Design the left upright of the tower at the back of a benchtop pipetting robot. Positions are outward/back/up in mm from the inner front corner of its foot.

It stands on the sill, which has 5.5 mm holes at 12.5/10/0 and 12.5/42/0. The X beam lies behind, with 5.5 mm holes at 12.5/60/17 and 12.5/60/81. The wall panel in front has 3.4 mm holes at 13.5/0/196 and 13.5/0/287. The hinge bar ends at 4.5 outward, its underside 298 up, with M5 threads at 4.5/9/306 and 4.5/26/306. A strut lug, 6 mm thick and 18 high, has M5 threads at 10/16/259 and 10/42/259. The side cheek has M5 inserts at 25/30/164 and 25/30/224. An axis buffer with an M3 stud sits at 0/25/65 and takes 57 N.

The strut pushes with 150 N at 23/-12/259. The cheek's curve leaves 320 mm of height. Indoor air. 300 a year.

Seven neighbours meet at this post, so I make it one solid block of aluminium 6061-T6, milled from both sides, cross-drilled in a jig and anodised. It is 25 mm wide, 60 mm deep and 315 mm high. The wall panel, X beam and cheek then bear directly on its faces, without spacers.

The strut lug reaches inside the block's outline. A channel 19 mm high and 15 mm deep across the outer face takes it and leaves a 10 mm wall. The strut acts 18 mm outside the middle of that wall. Beside the two lug holes 49 mm of wall depth remains. Even if all 150 N acted vertically, this lever would bend the wall with only 150 x 18 / (49 x 10² / 6) = 3.3 MPa.

At the top a 4.5 mm step forms a ledge for the hinge bar. It sets the bar's height before the two M5 screws go in from outside.

The foot and the rear face have M5 threads over 11 mm deep.

CAD program (build123d, mm):

```python
"""Left upright.

The origin lies on the bench under the middle of the housing's front, with x to the right, y back and z up.
The inner front corner of the foot is at (-224, 420, 121); outward is -x.
"""

import math
from collections import namedtuple
from build123d import *

UP, DOWN, LEFT, RIGHT, FRONT, BACK = (0, 0, 1), (0, 0, -1), (-1, 0, 0), (1, 0, 0), (0, -1, 0), (0, 1, 0)
BOTH = (-1, 1)
CUT = Mode.SUBTRACT
STANDING = (Align.CENTER, Align.CENTER, Align.MIN)
DEPTH = 630
HEIGHT = 450
FLOOR_Z = (43, 46)
LEDGE_Z = 88
DECK_Z = 96
WALL_Y = 418
COVER_HALF = 228.5
FRAME_HALF = 249
SHEET = 1.5
PILLAR_X = 236
PILLARS = [(s * PILLAR_X, y) for s in BOTH for y in (83, 245, 407, 605)] + [(x, 56) for x in (-141, 0, 141)]
CHEEK_LUGS = (120, 520)
BEZEL_LUGS = [(s * 150, 20) for s in BOTH]
CHEEK_BOSSES = [(450, 285), (450, 345)]
FRAME_Y = (420, 480)
OPENING_HALF = 224
SILL_Z = 121
HINGE_BAR_Z = 419
UPRIGHT_X = (OPENING_HALF + FRAME_HALF) / 2
X_BEAM_Y = (480, 490)
SBS = (127.76, 85.48)
NEST = (128.4, 86.2)
NEST_PITCH = 97.5
RAIL_Y0 = 107
RAIL_H = 10
SPINE_HALF = 5
SIDE_RAIL_W = 13
NEST_YS = [RAIL_Y0 + (k + 0.5) * NEST_PITCH for k in range(3)]
TAB_YS = [RAIL_Y0 + k * NEST_PITCH for k in range(4)]
WARE_X, SIDE_RAIL_X = SPINE_HALF + SBS[0] / 2, SPINE_HALF + NEST[0]
WARE_YS = [y - (NEST[1] - SBS[1]) / 2 for y in NEST_YS]  # two clips press the ware against the middle rail and the front tabs
CLIP_PAD = (31, 37)
CLIP_POCKET = 4.25
CLIP_Z = 3.5
CLIP_HOLE = 4
CLIP_RISE = CLIP_POCKET + NEST[0] - SBS[0]
POST, POST_PITCH = (17, 6.5), 11
Guide = namedtuple("Guide", "length width rail_h pitch hole head sink height gap block_w block_l along across thread deep")
X_GUIDE = Guide(444, 20, 17.5, 60, 6, 9.5, 8.5, 30, 4.6, 44, 92.2, 50, 32, 5, 6)
Y_GUIDE = Guide(340, 15, 10, 40, 3.5, 6, 4.5, 16, 4, 32, 58.8, 25, 25, 3, 4)
Z_GUIDE = Guide(118, 9, 6.5, 20, 3.5, 6, 3.5, 10, 2, 20, 39.9, 16, 15, 3, 3)
Motor = namedtuple("Motor", "side length pitch thread deep shaft reach pilot")
X_MOTOR, Y_MOTOR = Motor(56.4, 56, 47.14, 5.1, 5, 6.35, 21, 38.1), Motor(42.3, 34, 31, 3, 4.5, 5, 24, 22)  # NEMA 23, NEMA 17
Z_MOTOR, PUMP_MOTOR = Motor(42.3, 34, 31, 3, 4.5, 8, 100, 22), Motor(28, 32, 23, 2.5, 2.5, 5, 43, 22)  # NEMA 17, NEMA 11
Y_TRAVEL = (-264, 1)
Z_TRAVEL = (-72, 2.5)
BELT_PITCH = 2
X_TEETH = 50
Y_TEETH = 20
X_PULLEYS, X_BELT_Y, X_BELT_Z, X_RAIL_Z = (-202, 188), 468.5, 154, 197
Y_PULLEYS, Y_BELT_X, Y_BELT_Z, Y_RAIL_Z = (76, 520), -5.4, 234, 198
X_PITCH_R, Y_PITCH_R = [teeth * BELT_PITCH / math.tau for teeth in (X_TEETH, Y_TEETH)]
JAW_TOP = 0.2
JAW_SCREW_Z = -5
CAP_SCREW_Y = 7.2
CAP_T = 2
IDLER_PLATE_AT, IDLER_PITCH = (192, 150), 50
IDLER_PLATE_T = 5
BUFFER_AT = (445, 186)
ARM_X = -100.5
ARM_T = 25
ARM_Z = (177, 254)
WEB = 6
ARM_COVER_X = (-13.5, ARM_T + SHEET)
X_PLATE_Y, X_BLOCK_X = (440, 450), -33
LOOP_Y = 560
SADDLE_H = 13
SADDLE_PITCH = 20
ARM_SADDLE = (212, 210)
TIP_X, TIP_Y = -170, 383
PLATE_X = (47.5, 53.5)
PLATE_Z = (178, 330)
BRACKET_T = 6
HEAD_X = (-30, 116)
HEAD_Y = (-38, 29)
HEAD_SCREW_Z = 287
SLIDE_X, SLIDE_HALF, SLIDE_WALL, SHELF_Z, INSULATOR_Z, Z_BLOCK_Z, Z_RAIL_Z = (-25, 37.5), 15, 5.5, (313, 321), (244, 266), 293, 258
Z_SCREW_X = 25
PUMP_X = -11
FLANGE_T = 6
GLAND_T = 2.2
HEEL_TOP = 276
FLANGE_Z = INSULATOR_Z[1] + FLANGE_T
BRIDGE_X, BRIDGE_Y, BRIDGE_Z = 96, (-24, -9), 293
LEVEL_AT = (3, 283)
LEVEL_HOLES = [(-23, -34), (17, -34), (4, 34)]
SPACER = 8
HOOD_BAR_Z = 438
PIVOT = Vector(0, 422, 443)
OPEN_ANGLE = 90
HINGE_X = 201
LEAF_T = 3
LEAF_Y = (374, 406)
LEAF_Z = HOOD_BAR_Z - LEAF_T
BRACKET_X = 155.5
UV_Y = 250
UV_HALF = 144.2
HOOD = Pos(PIVOT) * Rot(X=-OPEN_ANGLE) * Pos(-PIVOT)
STRUT_X = 247
STRUT_FOOT = Vector(0, 408, 380)
STRUT_L = 365
STRUT_SLOPE = 43
STUD_RISE = 7
LUG_T = 6
STRUT_WAY = Vector(0, -1, 0).rotate(Axis.X, -STRUT_SLOPE)
STRUT_HEAD = STRUT_FOOT + STRUT_WAY * STRUT_L
DISC_AT = (HOOD.inverse() * Pos(STRUT_HEAD)).position
LUG_X = STRUT_X - STUD_RISE - LUG_T
DISC_HOLES = [Vector(24, 0).rotate(Axis.Z, a) for a in (90, 210, 330)]
MAIN_AT = (-110, 340)
STANDOFF = 10
MAIN_HOLES = [(x, s * 50) for x in (-80, 0, 80) for s in BOTH]
SUPPLY_AT = (110, 170)
FAN_AT = (90, 375)
BALLAST_AT = (-60, 200)
RING_T, TOOTHED_T = 0.8, {3: 0.4, 4: 0.5}  # ring terminals, and the serrated washers that bite through paint and anodising
FAN_HOLES = [(s * 29, s * 29) for s in BOTH]
DUCT = 110
LOOP_CLIP = (4.2, 1)
CLIP_REACH = 9
LOOP_CLIPS = [Pos(x, LOOP_Y - CLIP_REACH, z) for x, z in ((WEB / 2, ARM_Z[1]), (20, DECK_Z))]


def grid(a, b, du, dv):
    """The corners of a hole pattern du x dv about (a, b)."""
    return [(a + s * du / 2, b + t * dv / 2) for s in BOTH for t in BOTH]


def rail_holes(guide, middle):
    count = int((guide.length - 10) // guide.pitch) + 1
    return [middle + (k - (count - 1) / 2) * guide.pitch for k in range(count)]


Y_STOP = TIP_Y + Y_TRAVEL[0] - Y_GUIDE.block_l / 2
Y_RAIL_Y = Y_STOP + Y_GUIDE.length / 2
X_RUN_Z, Y_RUN_Z = X_BELT_Z + X_PITCH_R, Y_BELT_Z + Y_PITCH_R
Y_RUN_X = ARM_X + Y_BELT_X - TIP_X
PLATE_MID, SLIDE_FACE = sum(PLATE_X) / 2, SLIDE_X[1] - SLIDE_WALL
REAR_CLIPS = [Pos(s * WARE_X + sum(CLIP_PAD) / 2, y + SBS[1] / 2 + CLIP_RISE, DECK_Z + CLIP_Z) * Rot(Z=180) for s in BOTH for y in WARE_YS]
POSTS = [place * Pos(CLIP_HOLE, -POST[1] / 2, -CLIP_Z) for place in REAR_CLIPS]
CAP, BUTTON, SUNK = "ISO4762", "ISO7380", "ISO10642"
PITCH = {2.5: 0.45, 3: 0.5, 4: 0.7, 5: 0.8}
CLEARANCE = {2.5: 2.9, 3: 3.4, 4: 4.5, 5: 5.5}
CAP_HEAD = {2.5: 4.5, 3: 5.5, 4: 7, 5: 8.5}
Screws = namedtuple("Screws", "kind d length way seats")
SCREWS = {
    "Deck screw": Screws(SUNK, 3, 16, UP, [(x, y, DECK_Z) for x, y in PILLARS]),
    "Floor screw": Screws(BUTTON, 3, 10, DOWN, [(x, y, FLOOR_Z[0]) for x, y in PILLARS]),
    "Shell screw": Screws(BUTTON, 4, 10, DOWN, [(x, y, FLOOR_Z[0]) for x, y in BEZEL_LUGS + [(s * PILLAR_X, y) for s in BOTH for y in CHEEK_LUGS]]),
    "Sill screw": Screws(CAP, 5, 25, UP, [(x, y, SILL_Z - 7.5) for x, y in ((-150, 468), (0, 434), (150, 468))]),
    "Upright screw": Screws(CAP, 5, 25, DOWN, [(x, y, DECK_Z + 10) for x, y in grid(0, 446, 2 * UPRIGHT_X, 32)]),
    "Beam screw": Screws(CAP, 5, 20, BACK, [(x, X_BEAM_Y[1], z) for x, z in grid(0, 170, 2 * UPRIGHT_X, 64) + [(x, 108.5) for x in (-120, 0, 120)]]),
    "Hinge bar screw": Screws(CAP, 5, 25, RIGHT, [(FRAME_HALF - 5, y, 427) for y in (429, 446)]),
    "Lug screw": Screws(CAP, 5, 16, LEFT, [(OPENING_HALF, y, STRUT_FOOT.Z) for y in (436, 462)]),
    "Cheek screw": Screws(CAP, 5, 25, LEFT, [(OPENING_HALF + 10, y, z) for y, z in CHEEK_BOSSES]),
    "Wall screw": Screws(BUTTON, 3, 8, FRONT, [(x, WALL_Y - TOOTHED_T[3], z) for x, z in grid(0, 362.5, 2 * UPRIGHT_X + 2, 91)]),
    "Top screw": Screws(BUTTON, 3, 8, UP, [(x, y, HEIGHT + TOOTHED_T[3]) for x, y in grid(0, 507, 330, 150)]),
    "Back screw": Screws(BUTTON, 3, 10, BACK, [(x, DEPTH, LEDGE_Z + 4) for x in (-200, 0, 200)]),
    "Rail screw": Screws(SUNK, 3, 16, UP, [(s * (SIDE_RAIL_X + SIDE_RAIL_W / 2), y, DECK_Z + RAIL_H) for s in (-1, 0, 1) for y in TAB_YS]),
    "Post screw": Screws(CAP, 3, 14, DOWN, [(post.position.X + s * POST_PITCH / 2, post.position.Y, LEDGE_Z) for post in POSTS for s in BOTH]),
    "Deck clip screw": Screws(BUTTON, 3, 8, UP, [LOOP_CLIPS[1].position + (0, 0, 2 * LOOP_CLIP[1])]),
    "Deck earth screw": Screws(CAP, 4, 8, UP, [(200, 560, DECK_Z + TOOTHED_T[4] + RING_T)]),
    "Frame earth screw": Screws(CAP, 4, 20, BACK, [(UPRIGHT_X, X_BEAM_Y[1] + TOOTHED_T[4] + RING_T, 185)]),
    "X rail screw": Screws(CAP, 5, 16, FRONT, [(x, X_BEAM_Y[0] - X_GUIDE.rail_h + X_GUIDE.sink, X_RAIL_Z) for x in rail_holes(X_GUIDE, 0)]),
    "X motor screw": Screws(CAP, 4, 12, BACK, [(x, X_BEAM_Y[1] + X_MOTOR.deep, z) for x, z in grid(X_PULLEYS[0], X_BELT_Z, X_MOTOR.pitch, X_MOTOR.pitch)]),
    "Idler plate screw": Screws(CAP, 4, 12, BACK, [(x, X_BEAM_Y[1] + IDLER_PLATE_T, z) for x, z in grid(*IDLER_PLATE_AT, IDLER_PITCH, IDLER_PITCH)]),
    "Supply screw": Screws(BUTTON, 3, 6, BACK, [(x, DEPTH, z) for x, z in grid(*SUPPLY_AT, 77, 105)]),
    "Ballast screw": Screws(BUTTON, 3, 6, BACK, [(BALLAST_AT[0] + s * 40, DEPTH, BALLAST_AT[1]) for s in BOTH]),
    "Fan screw": Screws(CAP, 4, 40, BACK, [(FAN_AT[0] + x, DEPTH, FAN_AT[1] + z) for x, z in FAN_HOLES]),
    "Duct screw": Screws(BUTTON, 4, 8, BACK, [(x, DEPTH, z) for x, z in grid(*FAN_AT, DUCT + 16, 88)]),
    "Guard screw": Screws(BUTTON, 4, 8, BACK, [(x, DEPTH, z) for x, z in ((112, 299), (220, 228), (220, 364))]),
    "Board screw": Screws(BUTTON, 3, 6, FRONT, [(MAIN_AT[0] + x, DEPTH - STANDOFF - 1.6, MAIN_AT[1] + z) for x, z in MAIN_HOLES]),
    # on the arm
    "X block screw": Screws(CAP, 5, 10, FRONT, [(x, X_PLATE_Y[1] - 5, z) for x, z in grid(X_BLOCK_X, X_RAIL_Z, X_GUIDE.along, X_GUIDE.across)]),
    "Arm screw": Screws(CAP, 5, 16, BACK, [(ARM_T / 2, X_PLATE_Y[1] - 5.5, z) for z in (185, 212)]),
    "X jaw screw": Screws(CAP, 3, 16, FRONT, [(X_BLOCK_X + s * 7.5, X_PLATE_Y[0], X_RUN_Z + JAW_SCREW_Z) for s in BOTH]),
    "X clamp screw": Screws(BUTTON, 3, 8, UP, [(X_BLOCK_X + s * 3.2, X_BELT_Y - CAP_SCREW_Y, X_RUN_Z + JAW_TOP + CAP_T) for s in BOTH]),
    "Y rail screw": Screws(CAP, 3, 12, LEFT, [(Y_GUIDE.sink - Y_GUIDE.rail_h, y, Y_RAIL_Z) for y in rail_holes(Y_GUIDE, Y_RAIL_Y)]),
    "Y motor screw": Screws(CAP, 3, 10, LEFT, [(0, y, z) for y, z in grid(Y_PULLEYS[1], Y_BELT_Z, Y_MOTOR.pitch, Y_MOTOR.pitch)]),
    "Y stop screw": Screws(CAP, 5, 10, LEFT, [(0, TIP_Y + Y_TRAVEL[1] + (Y_GUIDE.block_l + CAP_HEAD[5]) / 2, 185)]),
    "End cap screw": Screws(CAP, 3, 12, LEFT, [(-6, 76, Y_RAIL_Z + s * 10) for s in BOTH]),
    "Arm cover screw": Screws(BUTTON, 4, 8, RIGHT, [(ARM_COVER_X[1], y, 197) for y in (88, 148, 390)]),
    "Arm saddle screw": Screws(CAP, 3, 20, RIGHT, [(ARM_COVER_X[1] + SADDLE_H, ARM_SADDLE[0], ARM_SADDLE[1] + s * SADDLE_PITCH / 2) for s in BOTH]),
    "Cable clip screw": Screws(BUTTON, 3, 8, UP, [LOOP_CLIPS[0].position + (0, 0, 2 * LOOP_CLIP[1])]),
    # on the head
    "Y block screw": Screws(CAP, 3, 6, LEFT, [(PLATE_X[0] + 3.2, y, z) for y, z in grid(0, Y_RAIL_Z, Y_GUIDE.along, Y_GUIDE.across)]),
    "Y jaw screw": Screws(CAP, 3, 8, LEFT, [(PLATE_X[0] + 3.2, s * 7.5, Y_RUN_Z + JAW_SCREW_Z) for s in BOTH]),
    "Y clamp screw": Screws(BUTTON, 3, 8, UP, [(Y_RUN_X - CAP_SCREW_Y, s * 3.2, Y_RUN_Z + JAW_TOP + CAP_T) for s in BOTH]),
    "Z rail screw": Screws(CAP, 3, 8, LEFT, [(PLATE_X[0] - Z_GUIDE.rail_h + Z_GUIDE.sink, 0, z) for z in rail_holes(Z_GUIDE, Z_RAIL_Z)]),
    "Z stop screw": Screws(CAP, 3, 5, LEFT, [(PLATE_X[0], 8, Z_BLOCK_Z + Z_TRAVEL[0] - (Z_GUIDE.block_l + CAP_HEAD[3]) / 2)]),
    "Z block screw": Screws(CAP, 3, 8, LEFT, [(SLIDE_FACE, y, z) for y, z in grid(0, Z_BLOCK_Z, Z_GUIDE.across, Z_GUIDE.along)]),
    "Bracket screw": Screws(CAP, 3, 12, UP, [(PLATE_MID, s * 12, PLATE_Z[1] + BRACKET_T) for s in BOTH]),
    "Z motor screw": Screws(CAP, 3, 10, DOWN, [(x, y, PLATE_Z[1]) for x, y in grid(Z_SCREW_X, 0, Z_MOTOR.pitch, Z_MOTOR.pitch)]),
    "Z nut screw": Screws(CAP, 3, 10, UP, [(Z_SCREW_X, s * 8, SHELF_Z[1] + 3.5) for s in BOTH]),
    "Pump motor screw": Screws(CAP, 2.5, 10, DOWN, [(x, y, SHELF_Z[0]) for x, y in grid(PUMP_X, 0, PUMP_MOTOR.pitch, PUMP_MOTOR.pitch)]),
    "Insulator screw": Screws(CAP, 3, 16, RIGHT, [(SLIDE_X[1], s * 10, (INSULATOR_Z[0] + HEEL_TOP) / 2) for s in BOTH]),
    "Gland screw": Screws(CAP, 3, 16, UP, [(0, s * 7, FLANGE_Z + GLAND_T + RING_T) for s in BOTH]),
    "Level board screw": Screws(CAP, 3, 16, FRONT, [(LEVEL_AT[0] + x, -SLIDE_HALF - SPACER - 1.6, LEVEL_AT[1] + z) for x, z in LEVEL_HOLES]),
    "Bridge screw": Screws(CAP, 3, 12, LEFT, [(PLATE_X[0], -14, BRIDGE_Z + s * 8) for s in BOTH]),
    "Head saddle screw": Screws(CAP, 3, 20, RIGHT, [(BRIDGE_X + SADDLE_H, sum(BRIDGE_Y) / 2, BRIDGE_Z + s * SADDLE_PITCH / 2) for s in BOTH]),
    "Head front screw": Screws(BUTTON, 3, 8, FRONT, [(PLATE_MID, HEAD_Y[0], HEAD_SCREW_Z)]),
    "Head side screw": Screws(BUTTON, 3, 8, LEFT, [(HEAD_X[0], 22, PLATE_Z[1] + BRACKET_T / 2)]),
    # on the hood
    "Hinge screw": Screws(CAP, 4, 10, DOWN, [(x, y, LEAF_Z - 0.8) for s in BOTH for x, y in grid(s * HINGE_X, sum(LEAF_Y) / 2, 22, 19)]),
    "Lamp bracket screw": Screws(CAP, 4, 10, DOWN, [(x, y, LEAF_Z - 0.8) for s in BOTH for x, y in grid(s * BRACKET_X, sum(LEAF_Y) / 2, 36, 19)]),
    "Tray screw": Screws(BUTTON, 3, 6, DOWN, [(x, y, LEAF_Z - SHEET) for x, y in grid(0, UV_Y, 346, 24)]),
    "Lampholder screw": Screws(BUTTON, 3, 10, UP, [(s * (UV_HALF + 5), UV_Y, HOOD_BAR_Z) for s in BOTH]),
    "Disc screw": Screws(BUTTON, 4, 12, LEFT, [(STRUT_X + STUD_RISE, DISC_AT.Y + p.X, DISC_AT.Z + p.Y) for p in DISC_HOLES]),
}
MIRRORED = ("Hinge bar screw", "Lug screw", "Cheek screw", "Disc screw")  # listed for the right side, fitted on both


def facing(at, way, x=None):
    """A place whose z axis points along way."""
    return Location(Plane(at, x_dir=x, z_dir=way))


def seats(name):
    row = SCREWS[name]
    return [facing((s * x, y, z), (s * row.way[0], *row.way[1:])) for s in (BOTH if name in MIRRORED else [1]) for x, y, z in row.seats]


def around(half, middle=0):
    return middle - half, middle + half


def block(x, y, z, mode=Mode.ADD):
    with Locations((min(x), min(y), min(z))):
        Box(*[max(span) - min(span) for span in (x, y, z)], align=Align.MIN, mode=mode)


def rod(d, z0, z1, mode=Mode.ADD):
    with Locations((0, 0, z0)):
        Cylinder(d / 2, z1 - z0, align=STANDING, mode=mode)


def thread_hole(d, depth):
    rod(d, -depth, 0, CUT)
    rod(d - PITCH[d], -depth - 2 * PITCH[d], 0, CUT)


def tapped(*names, through=False):
    for name in names:
        row = SCREWS[name]
        with Locations(*seats(name)):
            thread_hole(row.d, row.length + (8 if through else 2 * PITCH[row.d]))


def clearance(*names, counterbore=False):
    for name in names:
        row = SCREWS[name]
        with Locations(*seats(name)):
            rod(CLEARANCE[row.d], -row.length, 0, CUT)
            if counterbore:
                rod(CAP_HEAD[row.d] + 1, 0, 12, CUT)
            if row.kind == SUNK:
                CounterSinkHole(CLEARANCE[row.d] / 2, 1.15 * row.d, row.d, 90)


side = -1

with BuildPart() as post:
    block((OPENING_HALF, FRAME_HALF), FRAME_Y, (SILL_Z, 436))
    block((OPENING_HALF, COVER_HALF), FRAME_Y, (HINGE_BAR_Z, HEIGHT), CUT)
    block((LUG_X, FRAME_HALF), FRAME_Y, around(9.5, STRUT_FOOT.Z), CUT)
    with Locations(facing((OPENING_HALF, *BUFFER_AT), LEFT)):
        thread_hole(3, 7)
    if side < 0:
        mirror(about=Plane.YZ, mode=Mode.REPLACE)
    clearance("Hinge bar screw", "Cheek screw", counterbore=True)
    clearance("Lug screw")
    tapped("Upright screw", "Beam screw", "Wall screw", "Frame earth screw")

result = post.part
```
